Under the left foot of a walking exoskeleton, this layer spreads the load of pilot and machine, 1,216 N, onto a glued rubber tread 135 wide and 320 long. Heights are from the floor, X outboard and Y to the heel from the ankle axis. The tread's top is at 6. The metal foot plate's underside is at 29, with 6 mm of foam below it. A metal keel under the plate reaches down to 17; it is 38 wide at X −86 and narrows to 18 at Y −117 and 93, with an arm 42 wide across it at Y −12, from X −120 to the sole's outboard edge. Eleven M3 × 20 screws enter threads in the plate from below, at (−78,103), (−121,80), (−131,22), (−141,−45), (−155,−122), (−143,−179), (−103,−204), (−60,−182), (−44,−128), (−36,−55) and (−36,74). A 1 mm pressure film lies on the tread, 17 inside its edge, and its lead must leave outboard at Y −12. Two a year, for dry floors.

Two soles a year pay for no mould, and the sole has beds, cells and cable ways on both faces, so it is printed in PA12.

The body is 17 thick, from the tread to the foam. A bed 6 deep takes the keel with 0.5 all round, so the load passes from metal to sole without crossing the foam. Elsewhere blind cells of 17 mm at a pitch of 20 save mass. They leave 3 mm webs and a closed floor, and keep 1.5 from the keel's bed.

At each screw an 8 mm post rises through the foam to the plate, so tightening doesn't crush the foam. The holes are 3.6, because a print this long strays. Notches from the edge let the screw heads sit at height 12, well above the floor.

A recess 1 deep holds the pressure film. Its lead rises through a 10 mm hole and leaves by a channel under the keel's arm.

The part in CadQuery (millimetres):

```python
"""Left midsole."""

import math
import cadquery as cq

OUT_HALF = 18
SOCKET_WALL = 4
SOCKET_HALF = OUT_HALF + SOCKET_WALL
TREAD_T = 6
SOLE_TOP = 23
FOOT_Z = 29
FILM_T = 1
NOTCH_Z = 12
FILM_INSET = 17
SOLE_WEB = 1.5
EDGE_CLEAR = 3.6  # ISO 273 coarse for M3: the printed midsole strays over its length
SOLE = [(-124, 109, 42), (-146, -40, 150), (-165, -140, 90), (-143, -198, 50), (-95, -216, 50), (-50, -187, 55), (-32, -100, 150), (-27, 10, 150), (-31, 109, 42)]
EDGE_SCREWS = [(-78, 103), (-121, 80), (-131, 22), (-141, -45), (-155, -122), (-143, -179), (-103, -204), (-60, -182), (-44, -128), (-36, -55), (-36, 74)]
BEAM_Y = -12
BEAM_HALF = 21
BEAM_END = -120
KEEL_X, KEEL_HALF, KEEL_TIP, KEEL_L, KEEL_T = -86, 19, 9, 105, 12
KEEL_Z = FOOT_Z - KEEL_T
Z = cq.Vector(0, 0, 1)
CELL_D = 17


def turn_at(before, corner, after):
    """Headings into and out of a corner, and its turn in radians (left is positive)."""
    p = cq.Vector(*corner[:2])
    a, b = (p - cq.Vector(*before[:2])).normalized(), (cq.Vector(*after[:2]) - p).normalized()
    return a, b, math.atan2(a.cross(b).z, a.dot(b))


def outline(corners):
    """A closed wire from corners (a, b) or (a, b, radius)."""
    path = cq.Workplane("XY")
    for k, corner in enumerate(corners):
        p, (a, b, turn) = cq.Vector(*corner[:2]), turn_at(corners[k - 1], corner, corners[(k + 1) % len(corners)])
        r = corner[2] if len(corner) > 2 else 0
        run = r * math.tan(abs(turn) / 2)
        start = p - a * run
        path = path.lineTo(start.x, start.y) if k else path.moveTo(start.x, start.y)
        if run > 1e-6:
            middle = p + (b - a).normalized() * (r * (1 / math.cos(turn / 2) - 1))
            end = p + b * run
            path = path.threePointArc((middle.x, middle.y), (end.x, end.y))
    return path.close()


def beside(path, d):
    """The corners of a closed path, moved d to its left."""
    moved = []
    for k, corner in enumerate(path):
        a, b, turn = turn_at(path[k - 1], corner, path[(k + 1) % len(path)])
        p = cq.Vector(*corner[:2]) + Z.cross(a + b).normalized() * (d / math.cos(turn / 2))
        moved.append((p.x, p.y, max(corner[2] - math.copysign(1, turn) * d, 0) if len(corner) > 2 else 0))
    return moved


def slot(p, q, width, z):
    """A slot at height z, its end arcs centred on p and q."""
    angle = math.degrees(math.atan2(q[1] - p[1], q[0] - p[0]))
    middle = ((p[0] + q[0]) / 2, (p[1] + q[1]) / 2, z)
    return cq.Workplane("XY", origin=middle).slot2D(math.dist(p, q) + width, width, angle)


def beam_plan(grow=0):
    half = [(-SOCKET_HALF, BEAM_HALF), (KEEL_X + KEEL_HALF, BEAM_HALF, 8.5), (KEEL_X + KEEL_TIP, KEEL_L, 6), (KEEL_X - KEEL_TIP, KEEL_L, 6), (KEEL_X - KEEL_HALF, BEAM_HALF, 8.5), (BEAM_END, BEAM_HALF, 3)]
    return outline(beside(half + [(c[0], -c[1], *c[2:]) for c in reversed(half)], -grow))


def sole_sketch(inset=0):
    return outline(beside(SOLE, inset))


def closest_on(wire, at):
    """The point of a smooth wire of lines and arcs that is closest to a point."""
    p = cq.Vector(*at)
    vertex = cq.Vertex.makeVertex(*at, 0)
    edge = min(wire.Edges(), key=lambda e: e.distance(vertex))
    if edge.geomType() == "CIRCLE":
        centre = edge.arcCenter()
        foot = centre + (p - centre).normalized() * edge.radius()
    else:
        start = edge.startPoint()
        way = (edge.endPoint() - start).normalized()
        foot = start + way * (p - start).dot(way)
    return foot.x, foot.y


def sole_notches():
    """A notch from the sole's edge to each screw."""
    rim = sole_sketch(-6).val()
    return [slot(p, closest_on(rim, p), 9, TREAD_T).extrude(NOTCH_Z - TREAD_T) for p in EDGE_SCREWS]


room = sole_sketch(20).extrude(SOLE_TOP).solids().val()
bed = beam_plan(0.5).extrude(SOLE_TOP - KEEL_Z).translate((0, BEAM_Y, KEEL_Z))
cells = [
    (x, y)
    for y in range(-180, 81, 20)
    for x in range(-130, -40, 20)
    if room.isInside(cq.Vector(x, y, KEEL_Z))
    and bed.val().distance(cq.Vertex.makeVertex(x, y, KEEL_Z)) >= CELL_D / 2 + SOLE_WEB
]
lead = (-49, BEAM_Y)

sole = sole_sketch().extrude(SOLE_TOP - TREAD_T).translate((0, 0, TREAD_T))
sole = sole.union(cq.Workplane("XY", origin=(0, 0, SOLE_TOP)).pushPoints(EDGE_SCREWS).circle(8 / 2).extrude(FOOT_Z - SOLE_TOP))

# Inside: the keel's bed, cells, and the pressure pad's recess with a way for its lead
sole = sole.cut(bed)
sole = sole.cut(cq.Workplane("XY", origin=(0, 0, TREAD_T + 4)).pushPoints(cells).circle(CELL_D / 2).extrude(SOLE_TOP - TREAD_T - 4))
sole = sole.cut(sole_sketch(FILM_INSET - 0.5).extrude(FILM_T).translate((0, 0, TREAD_T)))
sole = sole.cut(cq.Workplane("XY", origin=(*lead, TREAD_T)).circle(10 / 2).extrude(KEEL_Z - TREAD_T))
sole = sole.cut(slot(lead, (0, BEAM_Y), 4, KEEL_Z - 3).extrude(3))
for notch in sole_notches():
    sole = sole.cut(notch)
sole = sole.cut(cq.Workplane("XY", origin=(0, 0, TREAD_T)).pushPoints(EDGE_SCREWS).circle(EDGE_CLEAR / 2).extrude(FOOT_Z - TREAD_T))

result = sole
```
